This part carries the windings of a 1 kVA transformer and insulates them from the steel core. Datum: core centre, x across, y to the rear, z up.

- Core tongue: 56 mm in x, 72 mm in y. Windows are 84 mm high and end at x = ±56.
- Windings: 66 mm long, plus 6 mm of edge tape at each end. The innermost is stiff copper strip.
- The finished coil bows out to y = -83 and +74 in the middle.
- Front leads rise between x = -28 and +19, beyond y = -67.
- Two 4 mm rear leads rise at (-5, 44) and (5, 49.5).
- Leads of 2.8 mm go down in front at (0, -51), (-6, -64) and (6, -74).
- Windings may reach 130 °C; flame-retardant material is needed.
- 2,000 a year.

Glass-filled, flame-retardant PBT suits the heat, and moulding gives tube and flanges in one piece. Each mould half forms a flange and half the bore. Two slides form the winding room.

The bore is 56.4 × 72.4 mm at its waist and opens by 0.5° toward both ends. The thinner tube walls are therefore 2.1 mm at the waist and 1.7 mm at the mouths. Corners of 3 mm radius ease the strip round the tube.

The flanges stand 78 mm apart to take winding and edge tape. They are 2.8 mm thick at the middle and thin to 1.8 mm at the sides, because the room opens 1° for the slides. At 111 mm wide they clear the outer legs by 0.5 mm.

Notches 58 mm wide, cut back to y = ±67, pass the front leads. An 18 mm slot in the upper rear flange lets out the inner leads. Its twin in the lower front flange serves the leads that go down.

The part in CadQuery (millimetres):

```python
"""Bobbin."""

from math import radians, tan
import cadquery as cq

CORE_W = 168
STACK = 72
TONGUE = CORE_W / 3
WINDOW_H = CORE_W / 2
DRAFT, SLOPE = 0.5, tan(radians(1))  # in the bore; on the walls of the winding room
BOBBIN_H, FLANGE_T = WINDOW_H - 0.4, 2.8
FLANGE_W, FLANGE_L, FLANGE_R = 111, 160, 46
NOTCH_W, NOTCH_Y, NOTCH_R, HORN_R = 58, 67, 3, 1
LEAD_SLOT_W, LEAD_SLOT_Y = 18, STACK / 2 + 5  # lets the inner windings' leads out
BORE_PLAY, TUBE_WALL, TUBE_R = 0.4, 2.3, 3
TUBE_X, TUBE_Y = TONGUE / 2 + TUBE_WALL, STACK / 2 + TUBE_WALL
COIL_H = BOBBIN_H - 2 * FLANGE_T


def tube_outside():
    """Outside of the bobbin's tube, drafted both ways from the middle."""
    x, y = TUBE_X, TUBE_Y
    return (
        cq.Workplane("XY")
        .polyline([(x, -y), (x, y), (0, y + x * SLOPE), (-x, y), (-x, -y), (0, -y - x * SLOPE)])
        .close()
        .extrude(BOBBIN_H, both=True)
        .edges("|Z and (>X or <X)")
        .fillet(TUBE_R)
    )


def bobbin_channel(reach):
    """The room between the flanges, which opens toward both sides."""
    z = COIL_H / 2
    z_end = z + reach * SLOPE
    return (
        cq.Workplane("XZ")
        .polyline([(0, -z), (reach, -z_end), (reach, z_end), (0, z), (-reach, z_end), (-reach, -z_end)])
        .close()
        .extrude(reach, both=True)
        .cut(tube_outside())
    )


notches = (
    cq.Workplane("XY")
    .rarray(1, 2 * NOTCH_Y + NOTCH_W, 1, 2)
    .rect(NOTCH_W, NOTCH_W)
    .extrude(BOBBIN_H, both=True)
    .edges("|Z")
    .fillet(NOTCH_R)
)
bobbin = (
    cq.Workplane("XY")
    .box(FLANGE_W, FLANGE_L, BOBBIN_H)
    .edges("|Z")
    .fillet(FLANGE_R)
    .cut(notches)
    .edges("|Z")
    .edges(">Y or <Y")
    .fillet(HORN_R)
    .cut(bobbin_channel(FLANGE_L))
)

bore_w, bore_l = TONGUE + BORE_PLAY, STACK + BORE_PLAY
flare = BOBBIN_H * tan(radians(DRAFT))
for side in (1, -1):
    lead_slot = (
        cq.Workplane("XY")
        .moveTo(0, side * (LEAD_SLOT_Y + NOTCH_W / 2))
        .rect(LEAD_SLOT_W, NOTCH_W)
        .extrude(side * BOBBIN_H)
        .edges("|Z")
        .fillet(NOTCH_R)
    )
    # EI bobbin bore: 0.4 over tongue and stack at its waist
    bore = (
        cq.Workplane("XY")
        .rect(bore_w, bore_l)
        .workplane(offset=side * BOBBIN_H / 2)
        .rect(bore_w + flare, bore_l + flare)
        .loft()
    )
    bobbin = bobbin.cut(lead_slot).cut(bore)

result = bobbin
```
